This is the bottom plate of a small rack drive on a robot arm. It carries the pinion shaft's lower bearing and a brake. Heights count from its mounting face, positions from the shaft's axis.

- Below: a metal shelf of 44 × 30 mm, with four M4 threads on a 32 × 18 mm pattern.
- Bearing, 13 mm outside: from 1 to 6 mm. It must line up with an upper bearing, which is centred in the same housing bore.
- Brake, 56 mm across with a 22 mm eye: mounting face at 4.5 mm, three M3 screws on a 50 mm circle, torque 1.32 N m.
- Housing: end face at 6 mm, bore 60 H7. Four M3 screws come up from below on a 66 mm circle, at 20, 160, 245 and 295°.
- The arm's drive can put 20 N m on the joint with the shelf.
- Five a year.

Alignment decides the process. The spigot that fits the housing and the seat for the bearing are turned in one set-up from 6061 bar, so they share an axis. The spigot is 59.97 mm across and 2 mm long. The bearing seat is 13.03 mm, which leaves play for retaining compound.

The brake sits in a 57 mm well round the bearing's boss. At 21.9 mm the boss also centres the brake's eye. The brake, 14.5 mm high, so starts 1.5 mm below the bearing's top, and the drive is that much shorter than with one above the other. The well leaves a spigot wall of 1.5 mm, enough for a part that only centres.

The four M4 screws into the shelf lie under the brake, so they are countersunk flush in the 4.5 mm floor. With 32 mm between the rows, 20 N m pulls each of the two loaded screws with about 310 N. The rim is 74 mm across, with clearance holes for the housing's screws.

CAD program (build123d, mm):

```python
"""Slide base. The brake sits in its well, round the boss of the lower bearing. The mounting face lies on z = 70, and the shaft's axis is z."""

from build123d import *

CLEAR = {2: 2.4, 2.5: 2.9, 3: 3.4, 4: 4.5, 5: 5.5, 6: 6.6}
SUNK_HEAD = 2.24  # times the diameter, ISO 10642
LEAD_IN = 0.5
FIT = 0.03  # clearance of a pilot, off the shaft
SPANNER_HOLE = (2.6, 2.5)  # diameter and depth, round the rim
BOND = 0.03  # play round a ball bearing's outer ring, for the retaining compound
SLIDE_X = -26
NECK_TOP = 70
NECK_SCREW_SPAN = (32, 18)
SLIDE_RING_D, SLIDE_RING_T = 74, 6
SLIDE_ROOM, SLIDE_SPIGOT = 60, 2  # one bore through the housing centres both bearing plates
SLIDE_Z0, SLIDE_Z1 = NECK_TOP + SLIDE_RING_T, 114
SLIDE_PCD, SLIDE_SCREW_ANGLES = 66, (20, 160, 245, 295)
LOW_BEARING, LOW_BEARING_Z = (6, 13, 5), NECK_TOP + 1  # 686, bonded against a shoulder
SLIDE_BRAKE = dict(d=56, height=14.5, eye=22, pcd=50, screw=3, disc=43, hub=(2.5, 9))  # 59 N at the rack
SLIDE_BRAKE_Z, BRAKE_WELL = NECK_TOP + 4.5, (SLIDE_BRAKE["eye"] - 0.1, SLIDE_BRAKE["d"] + 1)
DOWN = (Align.CENTER, Align.CENTER, Align.MAX)


def drilled(d, depth):
    """A flat-bottomed hole under each current location."""
    Cylinder(d / 2, depth, align=DOWN, mode=Mode.SUBTRACT)


def pointed(d, depth):
    """A blind hole that ends in the drill's point."""
    drilled(d, depth)
    with Locations((0, 0, -depth)):
        Cone(0, d / 2, 0.3 * d, align=DOWN, mode=Mode.SUBTRACT)


def threaded(d, depth):
    """A thread right through a wall of that thickness."""
    drilled(d, depth)


def countersunk(d, depth):
    drilled(CLEAR[d], depth)
    rim = SUNK_HEAD * d / 2
    Cone(1, rim, rim - 1, align=DOWN, mode=Mode.SUBTRACT)


def polar(d, angles, z=0, flip=False):
    return [Rot(0, 0, a) * Pos(d / 2, 0, z) * Rot(180 * flip, 0, 0) for a in angles]


def grid(a, b):
    return [(i * a / 2, j * b / 2) for i in (1, -1) for j in (1, -1)]


def around(d, angles, z):
    """Places on a round face, looking outward."""
    return [place * Rot(0, 90, 0) for place in polar(d, angles, z)]


def section(*corners):
    """Half of a turned section, from (diameter, z) corners; a third number chamfers that corner."""
    points = []
    for before, (d, z, *edge), after in zip(corners[-1:] + corners, corners, corners[1:] + corners):
        here = Vector(d / 2, z)
        points += [here + (Vector(n[0] / 2, n[1]) - here).normalized() * edge[0] for n in (before, after)] if edge else [here]
    return Plane.XZ * Face(Wire.make_polygon(points))


THREE = (0, 120, 240)
NECK_SCREWS = [(SLIDE_X + x, y) for x, y in grid(*NECK_SCREW_SPAN)]
LOW_BEARING_TOP = LOW_BEARING_Z + LOW_BEARING[2]
BASE_HOLES, PLATE_HOLES = (around(SLIDE_RING_D, range(30, 360, 60), z + SLIDE_RING_T / 2) for z in (NECK_TOP, SLIDE_Z1))

seat, shoulder, (boss, well) = LOW_BEARING[1] + BOND, LOW_BEARING[1] - 2, BRAKE_WELL
spigot, top = SLIDE_ROOM - FIT, SLIDE_Z0 + SLIDE_SPIGOT
with BuildPart() as base:
    revolve(section((shoulder, NECK_TOP), (SLIDE_RING_D, NECK_TOP, 1), (SLIDE_RING_D, SLIDE_Z0), (spigot, SLIDE_Z0), (spigot, top, LEAD_IN), (well, top), (well, SLIDE_BRAKE_Z),
                    (boss, SLIDE_BRAKE_Z), (boss, LOW_BEARING_TOP), (seat, LOW_BEARING_TOP, 0.3), (seat, LOW_BEARING_Z), (shoulder, LOW_BEARING_Z)), Axis.Z)
    with Locations(*((x - SLIDE_X, y, SLIDE_BRAKE_Z) for x, y in NECK_SCREWS)):
        countersunk(4, SLIDE_RING_T)
    with Locations(*polar(SLIDE_BRAKE["pcd"], THREE, SLIDE_BRAKE_Z)):
        threaded(SLIDE_BRAKE["screw"], SLIDE_RING_T)
    with Locations(*polar(SLIDE_PCD, SLIDE_SCREW_ANGLES, SLIDE_Z0)):
        drilled(CLEAR[3], SLIDE_RING_T)
    with Locations(*BASE_HOLES):
        pointed(*SPANNER_HOLE)

result = base.part
```
